Please design the cushion between a performer's forehead and the front edge of a steel helmet. The gap there is 7.5 mm. Along the edge, the helmet's inner face follows a radius of 75.4 mm through 52 degrees to each side of the middle, then 117.4 mm through 30 degrees. Two weld spots on the inner face begin 19 mm above the edge at the middle; stay below them. On each side, 21 mm before the end of the curves, a bracket's welded tab stands about 0.5 mm out of the inner face, 6 mm above the edge. The straps press all the helmet's cushions on with about 60 N together. The cushion must grip the skin, take sweat and be replaceable between shows. One is needed.

The forehead needs light, even pressure along the whole edge. A strip of closed-cell foam does that and doesn't soak up sweat. It is cut flat from sheet with a self-adhesive back and bends to the helmet as it is stuck in, so no mould is needed and a worn one is quickly replaced.

The foam is 8 mm thick in a 7.5 mm gap. The 0.5 mm of squeeze keeps it in touch with the skin.

It is 10 mm wide, well below the weld spots at the middle. Near its ends it crosses the two tabs, which would hold it off the steel, so they must be ground flush with the inner face before it is stuck in. Its inner face is about 237 mm long, so even if this strip took all 60 N, the pressure would be 60/2,370, or 0.025 MPa. It runs the full length of both curves on each side.

The model, in OpenSCAD:

```openscad
// Brow pad.

$fn = 360;

SHELL_T = 1.2;
LINER_T = 8;
BROW_ARCS = [[76, 52], [118, 30]];  // radius and angle, from the middle outward
BROW_PAD_W = 10;

function reversed(points) = [for (i = [len(points) - 1 : -1 : 0]) points[i]];

// Points of half a bow, from its middle at the origin toward +x; it opens toward +y.
function half_bow(arcs, at = [0, 0], heading = 0, i = 0) =
    i == len(arcs) ? [at] :
    let (
        radius = arcs[i][0],
        angle = arcs[i][1],
        steps = ceil(angle * $fn / 360),
        centre = at + radius * [-sin(heading), cos(heading)],
        end = heading + angle
    )
    concat(
        [for (k = [0 : steps - 1])
            let (a = heading + angle * k / steps)
            centre + radius * [sin(a), -cos(a)]],
        half_bow(arcs, centre + radius * [sin(end), -cos(end)], end, i + 1)
    );

// All points of a symmetric bow, from one end to the other.
function bow_path(arcs) =
    let (half = half_bow(arcs))
    concat([for (i = [len(half) - 1 : -1 : 1]) [-half[i][0], half[i][1]]], half);

function pad_arcs(rim) = [for (arc = rim) [arc[0] - SHELL_T / 2 - LINER_T, arc[1]]];

arcs = pad_arcs(BROW_ARCS);
thickness = LINER_T;
width = BROW_PAD_W;

inner = [for (p = bow_path(arcs)) p + [0, thickness]];
outer = bow_path([for (arc = arcs) [arc[0] + thickness, arc[1]]]);

linear_extrude(height = width)
    polygon(concat(outer, reversed(inner)));
```
